An 18 mm cable harness leaves a robot's turret through a window, left as cast, in a flat iron wall, and this part closes the window to IP40 and carries the cable gland. From the window's centre, the opening is 96 mm wide and 54 mm high, four M5 threads sit at ±59 mm across and ±25 mm up, and a boss that stands out of the wall begins 33 mm below; the gland goes in the middle, with an M36 x 1.5 thread 11 mm long, a 46 mm hexagon outside and a 5 mm locknut inside. The harness loops freely outside and tugs on the gland at every move of the arm, and the yearly need is 400.

A flat wall and a gland with its own locknut ask for no more than a plate. I cut it by laser from 3.04 mm mild steel and blacken it. With the 5 mm nut it takes up 8 mm of the gland's 11 mm thread, so the gland needs no thread in the plate, only a 36.4 mm hole.

The outline is 130 x 62 mm with 5 mm corners. It overlaps the window by 17 mm at the sides and 4 mm above and below. It can't be much taller: the lower edge is 31 mm from the centre, and the boss begins at 33.

The four 5.5 mm holes follow the threads at 118 x 50 mm. They lie beside the window, where the wall is whole, and keep 3.2 mm of steel to the plate's edge. The locknut is 53 mm over its corners, which would leave only 0.4 mm above and below in the 54 mm window, too little for a cast opening. So it is tightened before the plate goes on the wall, with two of its flats parallel to the plate's long edges: it is then 46 mm high and has 4 mm above and below.

CAD program (CadQuery, mm):

```python
"""Conduit plate."""

import cadquery as cq

PLATE = 3.04
CLEARANCE = {3: 3.4, 4: 4.5, 5: 5.5, 6: 6.6, 8: 9, 10: 11, 12: 13.5, 14: 15.5}

CONDUIT_PLATE = (130, 62)
CONDUIT_HOLES = (118, 50)
FITTING_THREAD = 36

result = (
    cq.Workplane("XY")
    .box(*CONDUIT_PLATE, PLATE, centered=(True, True, False))
    .edges("|Z")
    .fillet(5)
    .faces(">Z")
    .workplane(origin=(0, 0, PLATE))
    .rarray(*CONDUIT_HOLES, 2, 2)
    .hole(CLEARANCE[5])
    .faces(">Z")
    .workplane(origin=(0, 0, PLATE))
    .hole(FITTING_THREAD + 0.4)
)
```
